Under the outer edge of a toy scooter's fender, neighbouring cover pieces need tying together in pairs. This part presses up from below and does that. It also fills the step beneath them, so that the edge looks as deep as the rest of the fender.

Datum: midway between the two covers' sockets, on their underside.
- Sockets: 8.0 mm apart, 4.8 mm wide, 2.1 mm deep, opening downward.
- The step to fill is 3.2 mm high. Its inner face lies 4.1 mm from the sockets' line.
- On the other side, the plane of a turning wheel's inner face is also 4.1 mm away; stay inside it.

It should hold by about 5 N a socket and come off by hand. Customers will use it in other models too, so its underside must accept two of the system's studs, 4.825 mm across and 1.7 mm high. White, 400,000 a year.

A plate with two studs on top answers both needs. The studs are 4.825 mm across, 0.025 mm over the sockets, and 1.7 mm high, so they stop 0.4 mm short of the sockets' roofs. The body is 3.2 mm high, as the step is, and 7.8 mm wide, which leaves 0.2 mm to the step's face and to the wheel's plane. It is 15.8 mm long.

The underside is hollow to 2.1 mm, with 1.2 mm walls, a small rib at each gripping point and a 3.2 mm post between the two places. It accepts studs in the same way as the covers do.

White ABS gives the colour and the springy walls. It is injection moulded in a two-plate mould. A solid stud on the 1.1 mm roof would sink as it cools, so a 2.4 mm dimple cores each stud from below and leaves 1.1 mm at its crown.

CAD program (OpenSCAD, mm):

```openscad
// Plate 1x2. The origin is in the middle of its underside, 3.2 mm below the brief's datum; the two studs lie along y.

$fn = 96;

PITCH = 8;
PLAY = 0.2;  // a piece is this much shorter than the modules that it fills
STUD_GRIP = 0.025;  // about 5 N a stud
DRAFT = 0.6;
EDGE = 0.15;  // radius on outer edges
PLATE_H = 3.2;
SOCKET = 4.8;
SOCKET_DEPTH = 2.1;
WALL = 1.2;
SOCKET_RIB = 1.2;  // a rib on the wall grips each stud
STUD_D = SOCKET + STUD_GRIP;
STUD_H = 1.7;
STUD_LEAD = 0.3;
POST_D = PITCH - SOCKET;
DIMPLE_D = 2.4;  // cores each stud from below
DIMPLE_DRAFT = 5;
along = 2;
eps = 0.01;
arc_steps = 16;

function span(modules) = modules * PITCH - PLAY;

// Centres of so many modules, about zero.
function row(count) = [for (k = [0 : count - 1]) (k - (count - 1) / 2) * PITCH];

// The hollow underside for a row of studs, which ribs on its walls grip, and its posts
module sockets(along) {
    difference() {
        union() {
            difference() {
                offset(r = 2 * EDGE)
                    square([span(1) - 2 * WALL - 4 * EDGE, span(along) - 2 * WALL - 4 * EDGE], center = true);
                for (y = row(along))
                    translate([0, y]) {
                        square([PITCH, SOCKET_RIB], center = true);
                        square([SOCKET_RIB, PITCH], center = true);
                    }
            }
            square([SOCKET, (along - 1) * PITCH + SOCKET], center = true);
        }
        for (y = row(along - 1))
            translate([0, y])
                circle(d = POST_D);
    }
}

// One upright corner of the slab, drafted and with its top edge rounded
module corner() {
    r = 2 * EDGE;
    arc_z = PLATE_H - EDGE;
    arc_x = r - arc_z * tan(DRAFT) - EDGE / cos(DRAFT);
    rotate_extrude()
        polygon(concat(
            [[0, 0], [r, 0]],
            [for (i = [0 : arc_steps])
                let (a = DRAFT + (90 - DRAFT) * i / arc_steps)
                [arc_x + EDGE * cos(a), arc_z + EDGE * sin(a)]],
            [[0, PLATE_H]]
        ));
}

// The body of a plate.
module hollow_slab(along) {
    difference() {
        hull()
            for (x = [-1, 1], y = [-1, 1])
                translate([x * (span(1) / 2 - 2 * EDGE), y * (span(along) / 2 - 2 * EDGE), 0])
                    corner();
        translate([0, 0, -eps])
            linear_extrude(SOCKET_DEPTH + eps)
                sockets(along);
    }
}

module stud() {
    rotate_extrude()
        polygon(concat(
            [[0, -eps], [STUD_D / 2, -eps]],
            [for (i = [0 : arc_steps])
                let (a = 90 * i / arc_steps)
                [STUD_D / 2 - STUD_LEAD + STUD_LEAD * cos(a), STUD_H - STUD_LEAD + STUD_LEAD * sin(a)]],
            [[0, STUD_H]]
        ));
}

module dimple() {
    translate([0, 0, -eps])
        cylinder(
            h = STUD_H + eps,
            r1 = DIMPLE_D / 2 + eps * tan(DIMPLE_DRAFT),
            r2 = DIMPLE_D / 2 - STUD_H * tan(DIMPLE_DRAFT)
        );
}

difference() {
    union() {
        hollow_slab(along);
        for (y = row(along))
            translate([0, y, PLATE_H])
                stud();
    }
    for (y = row(along))
        translate([0, y, SOCKET_DEPTH])
            dimple();
}
```
